Under the back edge of a laboratory worktop, a strip has to fill the height between the board and the cabinet's top rail, and give the screws something to hold. The board is 1,590 x 800 x 13 mm and must look 25 mm thick at its edge. From the board's centre, the steel rail is 30 mm wide with its middle at y = 363.8; M5 x 12 screws come up through its 2 mm wall at x = -600, 0 and 600. Three rubber feet of the instrument above, 40 mm across, press down near y = 366 with up to 400 N each. The edge gets wet with disinfectant. Yearly need: 120.

Board and finished edge leave 12 mm, so the strip is 12 mm thick and as long as the board, 1,590 mm. I saw it from phenolic laminate: it stands wet wiping, takes a thread and glues well to a board of its own kind.

At 80 mm wide it reaches from the worktop's rear edge, y = 400, in to y = 320. That covers the whole rail, which lies between 349 and 379, so the rear feet press through board and strip straight onto steel. The whole width is glued to the board.

The three M5 holes are tapped right through. A 12 mm screw loses 2 mm in the rail's wall and has 10 mm of thread in the strip, so it can't reach the board above.

CAD program (CadQuery, mm):

```python
"""Rear edge strip."""

import cadquery as cq

SKIN = 1.2
CAB_W = 1500
CAB_D = 760
CAB_FACE = 20
CAB_BAR = 30
TOP_W, TOP_D, TOP_T = 1590, 800, 25
TOP_BOARD = 13
TOP_STRIP = 80
TOP_SCREWS_X = (150, 750, 1350)
CAB_RAIL_Y = (CAB_FACE + CAB_BAR / 2, CAB_D - SKIN - CAB_BAR / 2)

screws = (
    cq.Workplane("XY")
    .pushPoints([(x - CAB_W / 2, CAB_RAIL_Y[1] - CAB_D / 2) for x in TOP_SCREWS_X])
    .circle(5 / 2)
    .extrude(TOP_T - TOP_BOARD)
)

strip = (
    cq.Workplane("XY", origin=(0, TOP_D / 2 - TOP_STRIP, 0))
    .box(TOP_W, TOP_STRIP, TOP_T - TOP_BOARD, centered=(True, False, False))
    .cut(screws)
)

result = strip
```
